Inside a robot's elbow a spur wheel turns a hollow shaft, through which a second hollow shaft passes. The wheel also holds the bearing between the two. Datum: the rear face of the outer shaft's main bearing; all distances run back from it.

- Outer shaft: 50.01 mm, ending at 37.5 mm, with a key 14 mm wide between 1.5 and 33.5 mm. The hub also stops the main bearing's inner ring, which is 59.5 mm across.
- Inner bearing: 35 × 55 × 10, between 40 and 50 mm, fitted from behind.
- Pinion: 37 teeth, module 2, on a 91 mm centre distance, between 47 and 63 mm.
- A housing wall with a 72 mm hole spans 0 to 13 mm. From behind, a neighbour's 48 mm hub reaches in to 51.5 mm.
- 34 N m peak at up to 2,740 rpm, in grease; removable for service. 400 a year.

Centre distance and module leave 54 teeth, 112 mm over the tips. At 34 N m the tooth force is 630 N on a 16 mm face, so strength is ample and case-hardened 16MnCr5 is there for wear.

The rest is a stepped hub, 63 mm long. Its 49.97 mm bore is shrunk onto the shaft over 37.5 mm with a keyway 2.1 mm deep, so the key can't hammer. The hub is 64 mm outside, which leaves 4 mm all round in the wall's hole, and steps down to 58 mm where it meets the bearing's inner ring.

Behind the shaft's end the bore opens to 54.99 mm as a press seat for the inner bearing, then to 57 mm. That last step lets the bearing slide in unscraped and clears the neighbour's hub by 4.5 mm. Bore and rim are turned in one holding so the teeth run true. Two M6 threads in the web take a puller.

The keyway runs on through the inner bearing's seat, to 50 mm. Its corners lie 0.5 mm outside that seat, so if it stopped at 40 mm, the tool that cuts it couldn't run out; the 57 mm bore behind clears them by 0.5 mm. Deburr it before the bearing goes in: the bearing's outer ring bridges the two nicks, each some 2 mm wide.

The model, in build123d:

```python
"""Roll wheel. Z is its axis and points forward; the brief's datum, the main bearing's rear face, is z = 291."""

import math
from typing import NamedTuple
from build123d import *

FOREARM_LENGTH = 1225
STOCK = 4  # on cast faces that are machined
PRESS = 0.03
RING_FIT = 0.012
SHRINK_FIT, FLOAT = 0.02, 0.01  # interference of a hub on a shaft of 20; play of a bearing's ring that slides
PITCH = {3: 0.5, 4: 0.7, 5: 0.8, 6: 1, 8: 1.25, 10: 1.5, 12: 1.75, 16: 2, 20: 2.5, 24: 3}
WAYS = {"+X": (1, 0, 0), "-X": (-1, 0, 0), "+Y": (0, 1, 0), "-Y": (0, -1, 0), "+Z": (0, 0, 1), "-Z": (0, 0, -1)}
ABOVE = (Align.CENTER, Align.CENTER, Align.MIN)
BELOW = (Align.CENTER, Align.CENTER, Align.MAX)


def facing(way, x=0, y=0, z=0):
    """The plane through a point that looks along an axis. Its own x is X, or Y on planes that look along X."""
    return Plane((x, y, z), x_dir=(0, 1, 0) if way[1] == "X" else (1, 0, 0), z_dir=WAYS[way])


def polar(radius, angle):
    return radius * math.cos(math.radians(angle)), radius * math.sin(math.radians(angle))


def circle_of(count, radius, start=0):
    return [polar(radius, start + 360 * k / count) for k in range(count)]


def outline(points, radius=0):
    """A face through corners (u, v), rounded by radius, or (u, v, radius of their own); a negative one is a chamfer."""
    ends = []
    for before, corner, after in zip(points[-1:] + points[:-1], points, points[1:] + points[:1]):
        r, at = corner[2] if len(corner) > 2 else radius, Vector(corner[:2])
        back, on = (Vector(before[:2]) - at).normalized(), (Vector(after[:2]) - at).normalized()
        half = math.radians(back.get_angle(on)) / 2
        run = r / math.tan(half) if r > 0 else -r
        ends.append((at + back * run, at + (back + on).normalized() * (r / math.sin(half) - r) if r > 0 else None, at + on * run))
    edges = []
    for (start, middle, end), following in zip(ends, ends[1:] + ends[:1]):
        if middle is not None:
            edges.append(Edge.make_three_point_arc(start, middle, end))
        elif start != end:
            edges.append(Edge.make_line(start, end))
        if (following[0] - end).length > 1e-6:
            edges.append(Edge.make_line(end, following[0]))
    return Face(Wire(edges))


def slab(plane, points, height, radius=0, taper=0, mode=Mode.ADD):
    """Extrudes an outline from a plane."""
    face = outline(points, radius)
    extrude(plane * (face if face.normal_at().Z > 0 else outline(points[::-1], radius)), height, taper=taper, mode=mode)


def spin(plane, points, radius=0, mode=Mode.ADD):
    """Revolves an outline of (radius, height) about a plane's normal."""
    revolve(plane * (Plane.XZ * outline(points, radius)), Axis(plane.origin, plane.z_dir), mode=mode)


def post(plane, d, height, mode=Mode.ADD, at=((0, 0),)):
    """Cylinders that stand on a plane, or hang under it if the height is negative."""
    with Locations(plane), Locations(*at):
        Cylinder(d / 2, abs(height), align=ABOVE if height > 0 else BELOW, mode=mode)


class Facing(NamedTuple):
    """A round land: all that stands above the plane between two diameters is cut away."""
    face: Plane
    d: float
    inner: float = 0
    height: float = STOCK + 1
    at: tuple = ((0, 0),)

    def cut(self):
        if self.inner:
            spin(self.face, [(self.inner / 2, 0), (self.d / 2, 0), (self.d / 2, self.height), (self.inner / 2, self.height)], mode=Mode.SUBTRACT)
        else:
            post(self.face, self.d, self.height, Mode.SUBTRACT, self.at)


class Holes(NamedTuple):
    """Holes under the plane: "plain", "pocket" (flat floor), "reamed", "tapped" (blind) or "threaded" (through). sink: a counterbore (d, depth)."""
    face: Plane
    at: list
    d: float
    depth: float
    kind: str = "plain"
    sink: tuple = None
    fine: float = None

    @property
    def pitch(self):
        return self.fine or PITCH[self.d]

    @property
    def core(self):
        return math.ceil((self.d - self.pitch) * 10 - 0.01) / 10

    @property
    def drilled(self):
        return self.depth + 3 * self.pitch if self.kind == "tapped" else self.depth

    def cutters(self):
        with BuildPart() as hole:
            post(Plane.XY, self.d, -self.depth)
            if self.kind == "tapped":
                post(Plane.XY, self.core, -self.drilled)
            if self.sink:
                post(Plane.XY, self.sink[0], -self.sink[1])
        return [self.face.location * Pos(*at) * hole.solid() for at in self.at]

    def cut(self):
        add(self.cutters(), mode=Mode.SUBTRACT)

    def seats(self):
        """Where the screws' heads bear."""
        return [self.face.location * Pos(u, v, -self.sink[1] if self.sink else 0) for u, v in self.at]

    def threads(self):
        spot = lambda u, v, z: [round(c, 3) for c in self.face.from_local_coords((u, v, z))]
        return [{"male": False, "d": self.d, "pitch": self.pitch, "from": spot(u, v, 0), "to": spot(u, v, -self.depth)} for u, v in self.at if self.kind in ("tapped", "threaded")]


def machine(cuts):
    """Faces and bores one by one, then all holes at once."""
    holes = []
    for feature in cuts.values():
        if isinstance(feature, Holes):
            holes += feature.cutters()
        else:
            feature.cut()
    if holes:
        add(holes, mode=Mode.SUBTRACT)


CHAMFER = 0.5
SEAL_LEAD = (2, 6)  # DIN 3760: rise and length of the cone that opens a seal's lip
BACKLASH = 0.05  # off each tooth


class Key(NamedTuple):
    """DIN 6885, with its depth in the shaft and in the hub. Form B has square ends, and bears over its whole length."""
    form: str
    width: float
    height: float
    length: float
    in_shaft: float
    in_hub: float

    @property
    def seat(self):
        return self.length + self.width * (self.form == "B")

    @property
    def way(self):
        return self.width, self.in_hub


KEYS = {20: Key("B", 6, 6, 16, 3.5, 2.8), 35: Key("A", 10, 6, 25, 3.7, 2.4), 50: Key("A", 14, 6, 32, 4, 2.1)}  # by shaft; the tubes take the low form


def stepped(start, steps, side=1, edge=CHAMFER, coned=()):
    """A profile (diameter, z) from steps (diameter, up to z), with its outer edges broken, or coned at the places named; side is -1 for a bore."""
    points, sizes = [], [None, *(d for d, _ in steps), None]
    for k, (d, end) in enumerate(steps):
        for neighbour, z, way in ((sizes[k], start, 1), (sizes[k + 2], end, -1)):
            free, (rise, length) = neighbour is None or (d - neighbour) * side > 2 * edge, SEAL_LEAD if z in coned else (edge, edge)
            points += [(d - 2 * rise * side, z), (d, z + length * way)][::way] if free and edge else [(d, z)]
        start = end
    return points


class Turned(NamedTuple):
    """A piece about Z: steps outside and inside, ring grooves outside and reliefs inside (diameter, from, to), the middles of keyseats along +X,
    the edges that are coned to open a seal's lip, and the chamfer of the bore."""
    start: float
    outside: list
    inside: list = None
    grooves: tuple = ()
    keyseats: tuple = ()
    coned: tuple = ()
    reliefs: tuple = ()
    mouth: float = CHAMFER

    @property
    def end(self):
        return self.outside[-1][1]

    @property
    def profile(self):
        return stepped(self.start, self.outside, coned=self.coned)

    def diameter_at(self, z):
        return next(d for d, end in self.outside if z < end)

    def key_at(self, z):
        return KEYS[round(self.diameter_at(z))]

    def key_face(self, z):
        return Plane((self.diameter_at(z) / 2, 0, z), x_dir=(0, 0, 1), z_dir=(1, 0, 0))

    def turn(self):
        inside = stepped(self.start, self.inside, -1, self.mouth) if self.inside else [(0, self.start), (0, self.end)]
        spin(Plane.XY, [(d / 2, z) for d, z in self.profile + inside[::-1]])
        for d, z0, z1 in self.grooves:
            Facing(Plane.XY.offset(z0), self.diameter_at(z0) + 2, d, z1 - z0).cut()
        for d, z0, z1 in self.reliefs:
            post(Plane.XY.offset(z0), d, z1 - z0, Mode.SUBTRACT)
        for z in self.keyseats:
            key = self.key_at(z)
            with BuildSketch(self.key_face(z)) as seat:
                SlotOverall(key.seat, key.width)
            extrude(seat.sketch, key.in_shaft, both=True, mode=Mode.SUBTRACT)


def keyway(bore, z0, z1, width, depth):
    slab(Plane.XY.offset(z0), [(0, -width / 2), (bore / 2 + depth, -width / 2), (bore / 2 + depth, width / 2), (0, width / 2)], z1 - z0, mode=Mode.SUBTRACT)


def tooth_half_angle(module, teeth, radius):
    """Half the angle that a 20 degree involute tooth covers at a radius."""
    pitch = module * teeth / 2
    base = pitch * math.cos(math.radians(20))
    involute = lambda r: math.tan(a := math.acos(min(1, base / r))) - a
    return math.degrees((math.pi * module / 2 - BACKLASH) / (2 * pitch) + involute(pitch) - involute(radius))


def gear_outline(module, teeth, play=0):
    """A spur gear with a tooth on +X; with play on its flanks, the splined hole that it slides in."""
    pitch = module * teeth / 2
    tip, root = (pitch + 1.2 * module, pitch - module) if play else (pitch + module, pitch - 1.25 * module)
    low = max(pitch * math.cos(math.radians(20)), root)
    middle = low + 0.45 * (tip - low)
    at = lambda k, r, side: Vector(polar(r, 360 * k / teeth + side * (tooth_half_angle(module, teeth, r) + math.degrees(play / pitch))))
    edges = []
    for k in range(teeth):
        gap = [at(k, low, 1), at(k, root, 1), at(k + 1, root, -1), at(k + 1, low, -1)] if low > root else [at(k, root, 1), at(k + 1, root, -1)]
        edges += [Edge.make_three_point_arc(at(k, low, -1), at(k, middle, -1), at(k, tip, -1)), Edge.make_line(at(k, tip, -1), at(k, tip, 1)),
                  Edge.make_three_point_arc(at(k, tip, 1), at(k, middle, 1), at(k, low, 1)), *map(Edge.make_line, gap, gap[1:])]
    return Face(Wire(edges))


def cut_teeth(module, teeth, z0, z1):
    """Cuts the gaps into a blank of the tip diameter."""
    rim = Face(Wire.make_circle(module * (teeth / 2 + 3)), [gear_outline(module * 1.0005, teeth).outer_wire()])
    extrude(Pos(0, 0, z0) * rim, z1 - z0, dir=(0, 0, 1), mode=Mode.SUBTRACT)


R_TUBE, B_TUBE, T_SHAFT = 50, 35, 20


class Bearing(NamedTuple):
    name: str
    bore: float
    outer: float
    width: float
    grams: float

    @property
    def race(self):
        return (self.bore + (self.outer - self.bore) * 7 / 22) / 2


TUBE_BEARING = Bearing("ball bearing 6907, 35 x 55 x 10", 35, 55, 10, 75)
GEAR_BOX_X = (172, 315)
W_MODULE, W_TEETH = 2, (37, 54)
ROOT_BEARING_X = 291
PLATE_X = (150, GEAR_BOX_X[0])
WHEEL_X = {"T": (177, 191), "B": (201, 217), "R": (228, 244)}
WHEEL_D, PINION_D = (W_MODULE * (teeth + 2) for teeth in W_TEETH[::-1])
NESTED_BEARING_X = 241
B_TUBE_X = (194, FOREARM_LENGTH - 40)
END_FLOAT = 1.5


class Gear(NamedTuple):
    """A turned blank, its teeth (module, count, from, to), its keyway (bore, from, to, width, depth) and its holes."""
    blank: Turned
    teeth: tuple
    keyway: tuple
    holes: dict = {}

    def build(self):
        with BuildPart() as gear:
            self.blank.turn()
            cut_teeth(*self.teeth)
            keyway(*self.keyway)
            machine(self.holes)
        return gear.part


def puller_threads(radius, z0, z1, angle=90):
    return {"puller threads": Holes(facing("+Z", z=z1), circle_of(2, radius, angle), 6, z1 - z0, "threaded")}


def shaft_wheel(axis, start, outside, inside, keyed_from=None):
    """On its shaft; z runs forward along it."""
    return Gear(Turned(start, outside, inside), (W_MODULE, W_TEETH[1], *WHEEL_X[axis]), (inside[-1][0], keyed_from or start, outside[-1][1], *KEYS[round(inside[-1][0])].way), puller_threads(42, *WHEEL_X[axis]))


NESTED_BEARING_END = NESTED_BEARING_X + TUBE_BEARING.width
WHEELS = {
    "T": shaft_wheel("T", PLATE_X[1], [(25, PLATE_X[1] + 1), (36, WHEEL_X["T"][0]), (WHEEL_D, WHEEL_X["T"][1])], [(T_SHAFT - SHRINK_FIT, WHEEL_X["T"][1])]),
    "B": shaft_wheel("B", B_TUBE_X[0] + 4, [(48, WHEEL_X["B"][0]), (WHEEL_D, WHEEL_X["B"][1]), (48, NESTED_BEARING_X - END_FLOAT)], [(B_TUBE - FLOAT - PRESS, NESTED_BEARING_X - END_FLOAT)]),
    "R": shaft_wheel("R", WHEEL_X["R"][0], [(WHEEL_D, WHEEL_X["R"][1]), (68, NESTED_BEARING_END + 4), (64, ROOT_BEARING_X - 1), (58, ROOT_BEARING_X)],
                     [(TUBE_BEARING.outer + 2, NESTED_BEARING_X), (TUBE_BEARING.outer - RING_FIT, NESTED_BEARING_END), (R_TUBE - PRESS, ROOT_BEARING_X)], NESTED_BEARING_X),  # the keyway's corners lie outside the bearing's seat, so it runs out through it
}

result = WHEELS['R'].build()
```
